Please design a round ornament for the outer side of a toy robot's prong. It carries no working load, but pupils push it on and pull it off by hand many times.

It goes on a cross-shaped shank that stands 7.1 mm out of the prong's flat side. The shank measures 4.78 mm over the tips of its arms, and the arms are 1.84 mm thick. The part should sit close to the prong without rubbing hard on it, and must not show the shank's end. It should read as a ball from the front, the side and above, and be about as wide as the robot's common bricks are high (9.6 mm). Use is indoors, from age 8. Quantity: 40,000 a year.

A 10 mm sphere suits the bricks' height and leaves room for the shank. I cut a flat 3.9 mm below its centre, which gives a seat about 6.3 mm across facing the prong.

The cross hole is blind and 7.2 mm deep. With the ball 0.1 mm off the prong, the shank's end stays 0.2 mm clear of the bottom, and 1.7 mm of plastic covers it on the axis.

Grip comes only from a 2 mm land at the hole's inner end. It measures 4.76 mm over the arms, 0.02 mm under the shank, while its 1.86 mm slots leave the arms' sides free. From the land the hole widens by draft to a 0.3 mm lead-in at the mouth, so the ball starts easily and tightens at the end of its travel. So small a grip needs a precision mould that holds the land to 0.02 mm: at a common ±0.05 mm the hole could come out at 4.81 mm, 0.03 mm over the shank, and the ball would be loose.

It is moulded in ABS and parted at the equator. The cross hole stands on the core, so no slide is needed.

The model, in CadQuery:

```python
"""Ball. The origin is its centre; z points away from the prong, which the flat at z = -3.9 faces."""

from math import radians, sqrt, tan
import cadquery as cq

DRAFT = 0.5                                 # degrees, on walls along the pull
GRIP, LEAD_IN = 2.0, 0.3                    # the land in a cross hole, and the chamfer at its mouth
CROSS_D, CROSS_ARM = 4.76, 1.86             # the cross hole grips only the tips of its arms, and slides at 10 to 25 N
BALL_D, BALL_FLAT, BALL_HOLE = 10.0, 3.9, 7.2
SLOPE = tan(radians(DRAFT))


def cross(d=CROSS_D, arm=CROSS_ARM, z=0):
    """Section of a cross axle or its hole."""
    r, a = d / 2, arm / 2
    tip = sqrt(r**2 - a**2)
    return (
        cq.Workplane("XY", origin=(0, 0, z))
        .moveTo(tip, -a).threePointArc((r, 0), (tip, a))
        .lineTo(a, a).lineTo(a, tip).threePointArc((0, r), (-a, tip))
        .lineTo(-a, a).lineTo(-tip, a).threePointArc((-r, 0), (-tip, -a))
        .lineTo(-a, -a).lineTo(-a, -tip).threePointArc((0, -r), (a, -tip))
        .lineTo(a, -a).close()
        .val()
    )


def cross_hole(land, mouth):
    """A cross hole along z. It grips on a short land about z = land, and is drafted from there to a lead-in at the mouth below."""
    more = 2 * SLOPE * (land - mouth - GRIP / 2 - LEAD_IN)
    levels = [
        (mouth, more + 2 * LEAD_IN),
        (mouth + LEAD_IN, more),
        (land - GRIP / 2, 0),
        (land + GRIP / 2, 0),
    ]
    sections = [cross(CROSS_D + more, CROSS_ARM + more, z) for z, more in levels]
    return cq.Workplane(obj=cq.Solid.makeLoft(sections, True))


result = (
    cq.Workplane("XY")
    .sphere(BALL_D / 2)
    .intersect(
        cq.Workplane("XY", origin=(0, 0, -BALL_FLAT))
        .box(2 * BALL_D, 2 * BALL_D, 2 * BALL_D, centered=(True, True, False))
    )
    .cut(cross_hole(BALL_HOLE - BALL_FLAT - GRIP / 2, -BALL_FLAT))
)
```
